- Keeps a combat robot's battery down on its pad when the lid is on.
- Datum: the middle of the pack's top face, which is 12 mm front to back and 45 mm across.
- Lid: its underside is 20.4 mm above the datum; the part stays with the lid.
- Free space, front to back: 4.6 mm to the rear, where the lid has a lip, and 4.4 mm to the front, where leads pass. Leads also rise beyond both ends of the pack.
- Pack: 18 g, soft cells, and packs differ a little in height.
- Worst hit: 700 N on a 195 g robot, so roughly 65 N from the pack for a moment.
- Five a year.

Soft cells must not be pressed by anything hard, and the pack's height varies, so this is a spring as much as a spacer. A block of foam does both. It is 22.4 mm high in a 20.4 mm gap, so closing the lid squeezes it by 2 mm and takes up the differences between packs.

It is 8 mm thick, which clears the lid's lip and the leads, and 36 mm long, which stays inside the pack's ends. Between its rounded corners the worst hit spreads over 32 × 8 = 256 mm², about 0.25 MPa. The foam will give at that, and how far is to be tested.

It is cut from 8 mm sheet by laser, with 2 mm corners, and glued to the lid so that it comes away when the pack is changed.

The part in FreeCAD (millimetres):

```python
"""Battery block, drawn lying on its rear face: x runs across the robot, y up and z to the front.

The origin is the middle of that face. Under the shut lid it lies 4 mm behind the datum on the pack and 9.2 mm above it,
if the foam is drawn at its full height; the block then overlaps the pack by the 2 mm of squeeze.
"""

import FreeCAD as App
import Part
from FreeCAD import Vector

TUB_H = 41
FLOOR = 1.6
BATTERY_H = 17
PAD_T = 2
BLOCK_T, BLOCK_L, BLOCK_R, BLOCK_SQUEEZE = 8, 36, 2, 2
BATTERY_Z = FLOOR + PAD_T
BLOCK_H = TUB_H - BATTERY_Z - BATTERY_H + BLOCK_SQUEEZE

block = Part.makeBox(BLOCK_L, BLOCK_H, BLOCK_T, Vector(-BLOCK_L / 2, -BLOCK_H / 2, 0))
corners = [e for e in block.Edges if e.BoundBox.ZLength > BLOCK_T / 2]
block = block.makeFillet(BLOCK_R, corners)

result = block
Part.show(result)
```
